This plate closes a flat sealed chamber that spreads 180 W from a server processor into fins soldered on the plate's top. With the datum at the centre of its top face, it is brazed at 850 °C in hydrogen to a tray rim of 118 × 81.5 mm that has a 26 × 5 mm notch in the middle of its +y side; four 4.2 mm screw shoulders pass through at x = -51, y = ±32.5 and x = 51, y = ±23, and need to float 1 mm each way in x and 0.4 mm in y. A 2 mm tube lies in the seam along y, from the notch at y = 35.75 to 5.5 mm further in, and above it the fins leave a tunnel 5 mm wide and 1.6 mm high. Posts 10 mm apart, 12.5 mm from the brazed land, hold it against 0.69 MPa of steam during soldering, backed by a clamp. Yearly need: 30,000.

Hydrogen at 850 °C embrittles ordinary copper that contains oxygen, so the plate is oxygen-free copper.

Between the outer posts and the land, steam stresses a 1 mm sheet to about 0.69 × 12.5² / 12 × 6 = 54 MPa. Annealed copper can yield at that, so the 1 mm sheet needs the clamp's support.

The plate is flat except for its half of the tube's seat, so it needs one blanking stroke, then forming and coining of the seat. The seat's radius is 1.05 mm, which leaves 0.05 mm round the tube for braze. Its inner end closes in a ball, which stops the tube. Outside, the seat rises 1.05 mm above the top face and leaves 0.55 mm under the tunnel's roof. Its edges are rounded 0.2 mm at the seam and 0.5 mm at the outer root.

The screw slots are 6.2 × 5 mm, exactly the shoulder plus its float. The outline follows the tray's rim, notch included, with 1.5 mm corners.

The model, in CadQuery:

```python
"""Lid. Flat but for its half of the spout, whose round end stops the fill tube."""

import cadquery as cq

LENGTH, WIDTH = 118, 81.5
SCREW_X, WIDE_PAIR, NARROW_PAIR = 51, 65, 46
SCREWS = [(-SCREW_X, WIDE_PAIR / 2), (SCREW_X, -NARROW_PAIR / 2), (-SCREW_X, -WIDE_PAIR / 2), (SCREW_X, NARROW_PAIR / 2)]
SLOT_L, SLOT_W = 6.2, 5  # each screw floats 1 along the fins and 0.4 across them
LID_T, TRAY_T = 1, 1  # oxygen-free copper
RIM = LID_T + TRAY_T
PLATE_CORNER = 1.5
NOTCH_W, NOTCH_DEPTH = 26, 5  # shelters the fill tube
MARGIN = 10  # how far a plate's form runs on past its trimmed edge
PORT_Y = WIDTH / 2 - NOTCH_DEPTH
TUBE_D = 2
TUBE_IN = 5.5
BRAZE_GAP = 0.05  # all round the tube
SPOUT_EDGE, SPOUT_ROOT = 0.2, 0.5  # coined radii at the seam and outside


def plate_outline():
    """Corners of lid and tray, with the fill tube's notch."""
    x, y, notch = LENGTH / 2, WIDTH / 2, NOTCH_W / 2
    return [(-x, -y), (x, -y), (x, y), (notch, y), (notch, PORT_Y), (-notch, PORT_Y), (-notch, y), (-x, y)]


def plate():
    slots = cq.Workplane("XY").pushPoints(SCREWS).slot2D(SLOT_L, SLOT_W).extrude(RIM, both=True)
    return (
        cq.Workplane("XY")
        .polyline(plate_outline())
        .close()
        .extrude(RIM, both=True)
        .edges("|Z")
        .fillet(PLATE_CORNER)
        .cut(slots)
    )


def with_spout(form, skin, end):
    """A plate's form with the fill tube's seat along the seam, from y = end outward."""
    radius = TUBE_D / 2 + BRAZE_GAP + skin
    seat = cq.Plane(origin=(0, end, -LID_T), xDir=(1, 0, 0), normal=(0, 1, 0))
    round_end = cq.Workplane(seat).sphere(radius)
    barrel = cq.Workplane(seat).circle(radius).extrude(WIDTH / 2 + MARGIN - end)
    return (
        form.union(round_end)
        .union(barrel)
        .edges("|Y")
        .filter(lambda edge: abs(edge.Center().x) < radius + 0.01)
        .fillet(SPOUT_ROOT if skin else SPOUT_EDGE)
    )


def lid_form(skin=0):
    """All that lies under the lid's inner face or, with a skin of one thickness, under its outer face."""
    form = cq.Workplane("XY", origin=(0, 0, skin - LID_T - MARGIN)).box(
        LENGTH + 2 * MARGIN, WIDTH + 2 * MARGIN, MARGIN, centered=(True, True, False)
    )
    return with_spout(form, skin, PORT_Y - TUBE_IN)


result = plate().intersect(lid_form(LID_T)).cut(lid_form())
```
